Two of these, face to face, make the magnetic core of a 3 kW transformer. Datum: the coil's axis, and the plane where the two meet.

- The coil former has a 22.4 mm bore and 43.2 mm cheeks, and reaches 21.85 mm from the plane into each half.
- The coil's leads come out above the axis, so leave that side of it open. The primary's rise from the winding; the secondary's leave through one cheek, parallel to the axis and 14.4 mm above it, and pass over the core's back.
- The core lies in a metal cup on two narrow ledges parallel to the axis, which cool and earth it. Their tops are 10.9 mm below the axis, at 24 mm to one side and 28 mm to the other.
- There is room for 31 mm to each side of the axis, and 33 mm from the plane.

The three-turn primary sees a square wave of up to 58.4 V at 100 kHz. The drive may be slightly uneven, which adds some direct current; that must not saturate the core. The transformer may reach 120 °C. Make 80,000 a year.

At 100 kHz the core needs a material with low eddy losses, hence manganese-zinc ferrite, pressed and fired. The ETD 59 size suits this former.

The round middle leg is 21.65 mm across, or 368 mm². The peak flux density is 58.4 / (4 x 100,000 x 3 x 0.000368) = 0.13 T, well below the 0.35 T or so at which hot ferrite saturates. Each outer leg has 184 mm², so together they match the middle one.

The window is 44.7 mm across and 22.1 mm deep. That clears the former's cheeks by 0.75 mm all round and its end by 0.25 mm. The core is only 21.75 mm thick, so the coil stands out above it and its leads are free. The flat undersides of the outer legs rest on the ledges.

All three legs are ground together to meet flat. The middle one is then ground 0.2 mm lower. The pair's 0.4 mm gap limits each ampere of direct current to 4π x 10⁻⁷ x 3 / 0.0004 = 9 mT.

The model, in build123d:

```python
"""Core half. ETD 59; the outer legs' ground faces are z = 0."""

from build123d import *

CORE, CORE_LEG, CORE_WINDOW = (59.8, 31), 21.65, (44.7, 22.1)  # ETD 59, one half
CORE_GAP = 0.2  # off each middle leg: keeps an uneven drive from saturating the core
CUT = Mode.SUBTRACT
MIDDLE = [(0, 0)]


def discs(d, z=0, at=MIDDLE, plane=Plane.XY):
    with BuildSketch(plane.offset(z)) as s:
        with Locations(*at):
            Circle(d / 2)
    return s.sketch


def rects(w, h, r=0, z=0, at=MIDDLE, plane=Plane.XY):
    with BuildSketch(plane.offset(z)) as s:
        with Locations(*at):
            RectangleRounded(w, h, r) if r else Rectangle(w, h)
    return s.sketch


with BuildPart() as p:
    extrude(rects(CORE[0], CORE_LEG + 0.1, 0.8), CORE[1])
    extrude(discs(CORE_WINDOW[0]), CORE_WINDOW[1], mode=CUT)
    extrude(discs(CORE_LEG, CORE_GAP), CORE_WINDOW[1] - CORE_GAP)

result = p.part
```
